This part is a complete 1U shelf for small equipment in a wall cabinet that has front rails only.

Datum: the rails' front faces, the rack's centreline and the unit's lower boundary.

- Fixings: one M6 screw a side with a 12 mm washer, 118.25 mm either side of the centreline and 22.2 mm up. Hole spacing may be 2 mm out.
- Rail inner edges: 111.1 mm either side of the centreline.
- Room: 44.45 mm high, 165 mm behind the datum face, 140 mm either side.
- Carries equipment with a 185 x 125 mm base, 35 mm tall.
- Load: 147 N spread evenly, without lasting bend, hanging at most 1 mm below the unit.
- At least 15% of the supporting surface open; 20 mm straps running across must pass through.
- Under 0.5 kg.
- Dry indoor air; handled bare-handed.
- 3,000 a year, at 5 dollars each.

With the load's centre 74 mm behind the rails, each fixing takes 5.5 N·m. That moment twists the ear between wall and washer, at about 187 MPa in 1.5 mm sheet. I therefore use S355-class steel, cold-rolled HC340LA, with a shear yield of 196 MPa. A 2 mm sheet would weigh about 0.55 kg.

One laser-cut blank with four press-brake bends needs no special dies or welding; powder protects it. The 215 mm body keeps the ear bends' radii off the rail edges. The walls taper to the rear, as their moment does. At the front corners, deck and ear each stop 4.5 mm short so that their bends never cross, with a 1.5 mm radius where the load turns.

The deck rises 0.5° to the rear, because the ears twist by nearly that under load. Sag remains to be tested.

Thirty 25 x 8 mm vents open 18% of the deck and run front to back, so that straps lie flat. The 11.5 x 7 mm ear slots absorb the rails' spacing error.

CAD program (CadQuery, mm):

```python
"""Shelf as mounted: front toward +x, top toward +z, the rack's centreline at y = 0.

The rear edge is at x = 0 and the underside's front edge at z = 0, so the rails' front faces
lie at x = 145.5 and the unit's lower boundary at z = -0.7.
"""

import cadquery as cq

WIDTH = 255  # over the ears
DEPTH = 147
HEIGHT = 43.5
BODY_W = 215  # over the walls; passes the 222.25 between 10-inch rails
T = 1.5  # sheet, sized for the rated load
BEND_R = T  # inside, all four bends; the cold-rolled grade bears half of this
OUTER_R = BEND_R + T
RAKE = 0.5  # degrees that the deck rises to the rear, so that the load bends it toward level
LEVEL_L = 28.5  # level top of a wall, back from the ear's face
TAIL_H = 13  # low end of the taper, over the deck's underside
TAIL_X = 7  # the tail leans forward by this
RELIEF_R = T  # the load passes round this corner into the ear
RELIEF = OUTER_R + RELIEF_R  # deck and ears each stop short of the other's bend
CORNER_R = 1  # tips of the ears
RAIL_PITCH = 236.5  # 10-inch rack: M6 cage nuts in the middle hole of the unit
SLOT_L, SLOT_W = 11.5, 7  # the length takes up errors in the rails' spacing, and ends clear of the brake's die
SLOT_DROP = 22  # from the top: the shelf sits high in its unit of 44.45, with 0.7 free under it
VENT_L, VENT_W = 25, 8
ROWS, ROW_PITCH = 3, 43
COLUMNS, COLUMN_PITCH = 10, 20
VENT_X = 69  # middle row
WALL_Y = BODY_W / 2
DECK_L = DEPTH - RELIEF
SLOT_Z = HEIGHT - SLOT_DROP
DECK = (cq.Location((DECK_L, 0, RELIEF), (0, 1, 0), RAKE)
        * cq.Location((-DECK_L, 0, -RELIEF)))  # raked about the relief's corner


def raked(x, z):
    """Where a point that goes with the deck lies in the side view."""
    point = (DECK * cq.Location((x, 0, z))).toTuple()[0]
    return point[0], point[2]


# half of the deck, and its bend up to the wall
deck = (
    cq.Workplane(cq.Plane(DECK * cq.Plane.named("YZ").location))
    .moveTo(0, 0)
    .lineTo(WALL_Y - OUTER_R, 0)
    .tangentArcPoint((WALL_Y, OUTER_R), relative=False)
    .lineTo(WALL_Y, RELIEF)
    .lineTo(WALL_Y - T, RELIEF)
    .lineTo(WALL_Y - T, OUTER_R)
    .tangentArcPoint((WALL_Y - OUTER_R, T), relative=False)
    .lineTo(0, T)
    .close()
    .extrude(DECK_L)
)

# tapered wall between the two bends, with the relief at its lower front corner
wall_profile = (
    cq.Sketch()
    .polygon([
        raked(0, OUTER_R), raked(DECK_L, OUTER_R), (DECK_L, RELIEF), (DEPTH - OUTER_R, RELIEF),
        (DEPTH - OUTER_R, HEIGHT), (DEPTH - LEVEL_L, HEIGHT), raked(TAIL_X, TAIL_H), raked(0, RELIEF),
        raked(0, OUTER_R),
    ])
    .vertices(cq.selectors.NearestToPointSelector((DECK_L, RELIEF, 0)))
    .fillet(RELIEF_R)
)
wall = cq.Workplane("XZ", origin=(0, WALL_Y, 0)).placeSketch(wall_profile).extrude(T)

# ear, bent outward
ear = (
    cq.Workplane("XY", origin=(0, 0, RELIEF))
    .moveTo(DECK_L, WALL_Y - T)
    .lineTo(DEPTH - OUTER_R, WALL_Y - T)
    .tangentArcPoint((DEPTH, WALL_Y + BEND_R), relative=False)
    .lineTo(DEPTH, WIDTH / 2)
    .lineTo(DEPTH - T, WIDTH / 2)
    .lineTo(DEPTH - T, WALL_Y + BEND_R)
    .tangentArcPoint((DEPTH - OUTER_R, WALL_Y), relative=False)
    .lineTo(DECK_L, WALL_Y)
    .close()
    .extrude(HEIGHT - RELIEF)
    .edges("|X").edges(">Y")
    .fillet(CORNER_R)
)

# slot for the rack screw
slot = (
    cq.Workplane("YZ", origin=(DEPTH, 0, 0))
    .center(RAIL_PITCH / 2, SLOT_Z)
    .slot2D(SLOT_L, SLOT_W)
    .extrude(-T)
)

shelf = deck.union(wall).union(ear.cut(slot)).mirror("XZ", union=True)

# vents
vents = (
    cq.Workplane(cq.Plane(DECK))
    .center(VENT_X, 0)
    .rarray(ROW_PITCH, COLUMN_PITCH, ROWS, COLUMNS)
    .slot2D(VENT_L, VENT_W)
    .extrude(T)
)

result = shelf.cut(vents)
```
